Inside a robot's forearm, a long shaft carries the last axis's drive from a motor coupling to a gear in the wrist. Measured from the end of the motor's shaft, the coupling's splined socket runs from 0.5 to 23 mm and the gear's blind one from 1,125 to 1,147 mm; both have 13 teeth of module 0.8. The wrist is plugged on last, so the front end must find its socket unseen. The shaft turns at up to 4,500 rpm with peaks of 9 Nm, inside a tube of 18 mm bore that turns separately. Two ball bearings, 12 × 18 × 4, may be placed anywhere between them. We need 300 a year, and our lathe can't take a piece this long.

Speed decides this shaft. A 12.7 mm bar held only at its ends whirls at about 1,170 rpm. The two bearings, with shoulders 406 mm apart, leave spans of 410 mm or less and raise that to about 8,600 rpm.

It is sawn from straightened 42CrMo4 bar to 1,145.5 mm, which leaves 1 mm to the motor's shaft and 0.5 mm to the front socket's floor. The middle keeps the bar's 12.7 mm. Beyond it lie two ground journals of Ø12.01, each 10 mm long, and then Ø11.8 to the ends. Each bearing slides freely over its end and is pressed only over the last 10 mm, up to a shoulder.

The splines are hobbed, and the hob runs out in Ø8.3 necks. These are the weakest sections: 16 × 9,000 / (π × 8.3³) = 80 MPa at the peak. A 3.5 mm cone on the front end leads it into the gear.

The part in CadQuery (millimetres):

```python
"""A6 shaft. z runs toward the wrist; the end of the motor's shaft lies at z = -205."""

from math import acos, cos, degrees, radians, sin, tan
import cadquery as cq

SPLINE_MODULE = 0.8
SPLINE_NECK = 8.4
NECK_R = 2


class Shaft:
    """A drive shaft with an involute spline at each end. One with steady bearings keeps the stock's size between their journals, and is ground to d beyond them."""

    def __init__(self, d, bore, teeth, start, end, splines, stock, steady=""):
        self.d = d
        self.bore = bore
        self.teeth = teeth
        self.start = start
        self.end = end
        self.splines = splines  # from the rear and the front end to the shoulders; the hubs hold the shaft between them with 1.5 mm of float
        self.stock = stock
        self.steady = steady


A6_SHAFT = Shaft(11.8, 0, 13, -204, 941.5, (23, 34), 12.7, "61701")
LEAD_CONE = (2, 3.5)
STEADY_AT, STEADY_JOURNAL, STEADY_TIGHT = (204, 610), 10, 0.01  # shoulders, length and oversize of the journals for the thin ball bearings that keep the shafts from whirling
BEARINGS = {"6002": (15, 32, 9), "6902": (15, 28, 7), "6205": (25, 52, 15), "3205": (25, 52, 20.6), "3006": (30, 55, 19), "61701": (12, 18, 4), "61705": (25, 32, 4),
            "61908": (40, 62, 12), "61910": (50, 72, 12), "61816": (80, 100, 10)}


def polar(r, angle):
    return r * cos(radians(angle)), r * sin(radians(angle))


def stepped(start, *steps):
    """(radius, z) along a run of (diameter, end) steps."""
    ends = [start, *(end for _, end in steps)]
    return [point for (d, end), begin in zip(steps, ends) for point in ((d / 2, begin), (d / 2, end))]


def involute(plane, module, teeth, tip=1.0, root=1.25):
    """Draws the outline of a 20 degree spur gear or spline on the workplane, with a tooth on +x."""
    pitch_r = module * teeth / 2
    base_r, tip_r, root_r = pitch_r * cos(radians(20)), pitch_r + tip * module, pitch_r - root * module
    roll = lambda r: degrees(tan(acos(base_r / r)) - acos(base_r / r))
    start = max(base_r, root_r)
    flank = [(r, 90 / teeth + roll(pitch_r) - roll(r)) for r in (start, (start + tip_r) / 2, tip_r)]
    foot = flank[0][1]
    outline = plane.moveTo(*polar(root_r, -foot))
    for k in range(teeth):
        at = 360 * k / teeth
        rise, fall = ([polar(r, at + way * half) for r, half in flank] for way in (-1, 1))
        outline = (
            outline.lineTo(*rise[0])
            .threePointArc(rise[1], rise[2])
            .lineTo(*fall[2])
            .threePointArc(fall[1], fall[0])
            .lineTo(*polar(root_r, at + foot))
            .lineTo(*polar(root_r, at + 360 / teeth - foot))
        )
    return outline.close()


def spline_necks(shaft):
    """Diameter and middles of the necks in which the hob runs out."""
    rear, front = (length - NECK_R - SPLINE_NECK / 2 for length in shaft.splines)
    return SPLINE_MODULE * (shaft.teeth - 2.5) - 0.1, (shaft.start + rear, shaft.end - front)


def shaft_steps(shaft):
    """Diameter and end of each step from the rear end to the front journal."""
    if not shaft.steady:
        return []
    journal, (rear, front) = BEARINGS[shaft.steady][0] + STEADY_TIGHT, STEADY_AT
    return [(shaft.d, rear - STEADY_JOURNAL), (journal, rear), (shaft.stock, front), (journal, front + STEADY_JOURNAL)]


shaft = A6_SHAFT

neck, (rear, front) = spline_necks(shaft)
r, (depth, length) = shaft.d / 2, LEAD_CONE
part = (
    cq.Workplane("XZ")
    .polyline([(shaft.bore / 2, shaft.start), *stepped(shaft.start, *shaft_steps(shaft), (shaft.d, shaft.end - length)), (r - depth, shaft.end), (shaft.bore / 2, shaft.end)])
    .close()
    .revolve(360, (0, 0, 0), (0, 1, 0))
)
necks = (
    cq.Workplane("XZ")
    .pushPoints([(neck / 2 + NECK_R, z) for z in (rear, front)])
    .slot2D(SPLINE_NECK + 2 * NECK_R, 2 * NECK_R, 90)
    .revolve(360, (0, 0, 0), (0, 1, 0))
)
part = part.cut(necks)
for start, end in ((shaft.start, rear), (front, shaft.end)):
    plane = cq.Workplane("XY", origin=(0, 0, start))
    teeth = involute(plane, SPLINE_MODULE, shaft.teeth, tip=1.2).extrude(end - start)
    gaps = cq.Workplane("XY", origin=(0, 0, start)).circle(shaft.d).extrude(end - start).cut(teeth)
    part = part.cut(gaps)

result = part
```
